A print head's nose looks out through a window in a plastic shield. Ink mist must not creep through the gap round it into the pocket behind. All sizes are from the middle of the nose, width first.

- Nose: 40 × 52, corners of radius 4.
- The head's flange behind it: 70 × 60, 4 thick.
- Shield: window 42 × 54; behind it a pocket 72 × 62, whose floor lies 6.2 in front of the face that the flange sits on.
- Screw heads on the flange come within 26.1 of the middle, sideways.
- The shield's small screws supply the only pressure, and the seal must not push the head out of line.
- It is replaced whenever a head is. Two heads a machine: 600 a year.

Between flange and pocket floor there is 6.2 − 4 = 2.2 mm. A 3 mm sheet is squeezed there by 0.8 mm, about a quarter: enough to seal, and soft enough in foam for small screws. The foam is closed-cell, so ink can't soak through.

The ring's opening is the nose's own outline, 40 × 52 with radius 4, so the nose centres it. The rim is 5 wide, which makes it 50 × 62 outside. Sideways that stops 1.1 mm short of the screw heads. Upward it just fills the pocket, where flange and shield overlap by only 3 mm.

Outline and opening are cut in one stroke by a steel-rule die. That tool is cheap enough for 600 a year and for spares. The piece needs no glue: the shield holds it, and it comes away with the head.

CAD program (CadQuery, mm):

```python
"""Head gasket. Keeps ink out of the shield's pocket, whose floor presses it by a quarter"""

import cadquery as cq

HEAD_NOSE = (40, 52)
NOSE_R = 4
GASKET_T = 3
GASKET_RIM = 5

outer = (
    cq.Workplane("XY")
    .rect(*[side + 2 * GASKET_RIM for side in HEAD_NOSE])
    .extrude(GASKET_T)
    .edges("|Z")
    .fillet(NOSE_R + GASKET_RIM)
)
nose = cq.Workplane("XY").rect(*HEAD_NOSE).extrude(GASKET_T).edges("|Z").fillet(NOSE_R)

result = outer.cut(nose)
```
